A small underwater vehicle is pulled by its tether at the stern, and this part carries the pull from a central eye to two mounting feet. The datum is the eye's centre on the vehicle's centre line. The eye is held by one M6 screw that runs fore and aft. The feet's flat undersides lie 38.4 mm above the datum, are 36 mm wide and are centred 94 mm to each side; each is drilled for two M5 screws from above, at 86 and 102 mm from the centre line. The tether pulls up to 250 N straight astern. Cables turn just ahead of the part, in sea water. The yearly need is 100.

The pull is square to the plane that holds eye and feet, so a flat plate standing across the vehicle works as a beam. Over the 188 mm between the feet, 250 N gives 250 x 188 / 4 = 11.8 N m. The hub is 20 mm high with a 6.6 mm hole; in 12.7 mm plate that leaves 360 mm3 of section modulus and 33 MPa, far below the yield of 6061-T6.

A laser cuts the outline: a shallow V whose arms drop from the feet to the eye and leave the space between them open. Only the holes in the top edge need a second set-up. The ends are 14 mm deep under the feet, and the M5 threads run right through them, so the feet are drawn up metal on metal. Plate of this thickness also gives the M5 holes 3.8 mm of wall on either side.

CAD program (CadQuery, mm):

```python
"""Tether yoke, drawn lying flat: y points up, and z runs forward from the rear face, on which the eye bears."""

import cadquery as cq

CLEAR = {2.5: 2.9, 3: 3.4, 4: 4.5, 5: 5.5, 6: 6.6}
SIDES = (-1, 1)
PLATE = 12.7
DECK_TOP = 336
YOKE_X = 94
YOKE_PITCH = 16
YOKE_HUB = (12, 10)
YOKE_FOOT = (36, 44, 7.94)
YOKE_SCREWS = [YOKE_X + side * YOKE_PITCH / 2 for side in SIDES]
EYE_Z = 277
WING_T = 14


def outline(corners, thickness):
    """A plate whose outline runs through (x, y, corner radius)."""
    plate = cq.Workplane("XY").polyline([c[:2] for c in corners]).close().extrude(thickness)
    for x, y, radius in corners:
        plate = plate.edges(cq.selectors.NearestToPointSelector((x, y, thickness / 2))).fillet(radius)
    return plate


def flipped(corners):
    return [(-x, *rest) for x, *rest in reversed(corners)]


YOKE_TOP = DECK_TOP - PLATE - YOKE_FOOT[2] - EYE_Z
YOKE_TAPS = [(0, side * x) for x in YOKE_SCREWS for side in SIDES]


def yoke_outline():
    """The origin is the eye's centre."""
    (x, y), (inner, outer), under = YOKE_HUB, [YOKE_X + side * YOKE_FOOT[0] / 2 for side in SIDES], YOKE_TOP - WING_T
    half = [(x, -y, 10), (inner + 6, under, 6), (outer, under, 3), (outer, YOKE_TOP, 2), (inner, YOKE_TOP, 6), (x + 5, y, 10)]
    return half + flipped(half)


yoke = (
    outline(yoke_outline(), PLATE)
    .copyWorkplane(cq.Workplane("XY", origin=(0, 0, PLATE)))
    .hole(CLEAR[6])
    .copyWorkplane(cq.Workplane("ZX", origin=(0, YOKE_TOP, PLATE / 2)))
    .pushPoints(YOKE_TAPS)
    .hole(5, WING_T + 1)  # M5
)

result = yoke
```
